An operator's touch screen hangs on the back of a medical column, but the back panel leans 8.8 degrees from upright, facing slightly upward. Please design the piece between them, so that the screen stands within 5 degrees of upright.

The screen is 166 x 236 x 6 mm with 12 mm corners, weighs 380 g, and is glued on by its flat back. Its cable leaves at the middle. The panel is 3 mm aluminium. About the same centre it has a 28 mm cable hole, whose grommet stands 2 mm out, and four 5 mm holes at ±65 across and ±75 up, reached from inside the column. Fingers press with up to 30 N, also at the screen's edge. The whole should stand out no more than 50 mm. Volume is 100 a year.

A wedge of 5.5 degrees leaves the screen 3.3 degrees from upright. It is a hollow box with posts inside and a sloping face, wanted a hundred times a year, so I print it in PA12 powder and paint it.

At the panel it measures 170 x 240 mm with 14 mm corners, a small border round the screen. It is 24 mm deep in the middle, about 12 at the foot and 36 at the top. With the screen on it stays under 50.

Walls and face are 2.5 mm, and the face is closed but for a 24 mm cable hole, so the glue has nearly the whole back of the screen. The side towards the panel is open, which leaves room for grommet and cable. Four posts with 3.3 mm holes take 4.2 mm tapping screws from inside the column. A 13 mm screw gets 10 mm of grip, and even the shorter posts have over 14 of hole.

CAD program (build123d, mm):

```python
"""Screen pod. A wedge on the column's back that stands the operator's screen more upright."""

import math
from build123d import *

DRAFT = 1.5
REAR_SCREEN = (170, 240)
PILOT = {2.2: 1.7, 2.9: 2.3, 4.2: 3.3}
UP = (Align.CENTER, Align.CENTER, Align.MIN)


def outline(corners, inset=0.0):
    """A face inside corners (x, y, radius) that run anticlockwise, set in by inset."""
    bends = []
    for before, (x, y, radius), after in zip(corners[-1:] + corners[:-1], corners, corners[1:] + corners[:1]):
        into, away = (Vector(x, y) - Vector(before[:2])).normalized(), (Vector(after[:2]) - Vector(x, y)).normalized()
        turn = math.atan2(into.cross(away).Z, into.dot(away))
        inward = Vector(-into.Y - away.Y, into.X + away.X).normalized()
        tip = Vector(x, y) + inward * inset / math.cos(turn / 2)
        radius = max(radius - math.copysign(1, turn) * inset, 0) if radius else 0
        tangent = radius * math.tan(abs(turn) / 2)
        bends.append((tip - into * tangent, tip + inward * math.copysign(radius / math.cos(turn / 2) - radius, turn), tip + away * tangent))
    edges = []
    for bend, following in zip(bends, bends[1:] + bends[:1]):
        if (bend[0] - bend[2]).length > 1e-6:
            edges.append(Edge.make_three_point_arc(*bend))
        edges.append(Edge.make_line(bend[2], following[0]))
    return Face(Wire(edges))


def rectangle(x0, x1, y0, y1, radius=0):
    return [(x1, y0, radius), (x1, y1, radius), (x0, y1, radius), (x0, y0, radius)]


UPWARD = (0, 0, 1)
POD_SCREWS = [(x, y) for x in (-65, 65) for y in (-75, 75)]
POD_FACE = Plane((0, 0, 24), (1, 0, 0), Rot(5.5, 0, 0).z_axis.direction)
POD_WALL = 2.5
BOSS_WALL = 2.4
BOSS_DRAFT = 0.6


def screw_boss(hole, high):
    """A post, cored to its root."""
    draft = high * math.tan(math.radians(BOSS_DRAFT))
    with BuildPart() as boss:
        Cone(hole / 2 + BOSS_WALL, hole / 2 + BOSS_WALL + draft, high, align=UP)
        Cone(hole / 2, hole / 2 - draft, high, align=UP, mode=Mode.SUBTRACT)
    return boss.part


def pod_body(wall=0.0):
    wide, high = REAR_SCREEN
    with BuildPart() as wedge:
        extrude(outline(rectangle(-wide / 2, wide / 2, -high / 2, high / 2, 14), wall), 40, UPWARD, taper=DRAFT)
        split(bisect_by=POD_FACE.offset(-wall), keep=Keep.BOTTOM)
    return wedge.part


with BuildPart() as pod:
    with Locations(*POD_SCREWS):
        add(screw_boss(PILOT[4.2], 40))
    split(bisect_by=POD_FACE.offset(-1), keep=Keep.BOTTOM)
    add(pod_body() - pod_body(POD_WALL))
    Cone(12.6, 12, 30, align=UP, mode=Mode.SUBTRACT)

result = pod.part
```
